- In a circuit breaker, a bracket behind the two feet of the mechanism frame takes the closing spring's thrust. Two M6 screws per foot hold it. This part lies under their heads and spreads their pull over the foot.
- Heights count from the housing's underside. The foot is 3 mm thick, with 6.6 mm holes at 35 and 65 mm on one vertical line.
- The foot is flat from 6.5 mm inboard of that line, where its bend ends, to 10.5 mm outboard.
- On the same line, a washer of 14 mm diameter sits at 18 mm height.
- Screw heads: 10.5 mm across.
- Load: the spring pushes with up to 1660 N, so each foot holds 830 N, 8,000 times.
- Dry indoor air.
- Two per breaker, 40,000 a year.

Two screw heads alone would press on about 105 mm² of a foot only 3 mm thick. A strap under both offers about 480 mm² and stiffens the foot between the holes.

It is a flat piece of DC01 sheet, 2 mm thick, pierced and blanked in one stroke and zinc plated. Tightening presses it harder than the spring's 830 N: an M6 screw of class 8.8 can clamp with about 10 kN, which is 190 N/mm² under its head. DC01 has a tensile strength of at least 270 N/mm² and the foot backs it everywhere, so plain mild sheet will do.

The width is 12, which is 6 each side of the hole line. The inboard edge therefore ends 0.5 short of the foot's bend. It needs that room: on M6 screws the 6.6 holes of foot and strap let it slip 0.6 inboard. The edge then gets at most 0.1 past the start of the bend's 2.5 radius, which has risen only 0.002 there. A strap 13 wide would fill the flat right up to the bend, and the same slip would take its edge 0.07 up the radius, where it would rock.

It is 46 long, 8 beyond each hole's centre. The lower end lies at 27 mm, 2 above the neighbouring washer. The holes are 6.6, like those in the foot. Because the outline is symmetrical, the strap fits either foot and either way up. The corners are rounded to 2.

The model, in OpenSCAD:

```openscad
// Foot strap. Spreads the pull of the spring bracket's screws over the frame's foot.
// Drawn lying flat: y is the height from the housing's underside, and x = 0 is the line of the holes.

$fn = 96;

BRACKET_Z = [25, 71];
BRACKET_SCREW_Z = [35, 65];
STRAP_WIDE = 12;  // so narrow that it can't climb the foot's bend when it slips in its holes
STRAP_T = 2;

eps = 0.01;

module rect(u0, u1, v0, v1, radius = 0) {
    translate([min(u0, u1), min(v0, v1)])
        offset(r = radius) offset(delta = -radius)
            square([abs(u1 - u0), abs(v1 - v0)]);
}

module discs(diameter, centres) {
    for (centre = centres)
        translate(centre) circle(d = diameter);
}

difference() {
    linear_extrude(STRAP_T)
        rect(-STRAP_WIDE / 2, STRAP_WIDE / 2, BRACKET_Z[0] + 2, BRACKET_Z[1] + 2, 2);
    translate([0, 0, -eps])
        linear_extrude(STRAP_T + 2 * eps)
            discs(6.6, [for (z = BRACKET_SCREW_Z) [0, z]]);
}
```
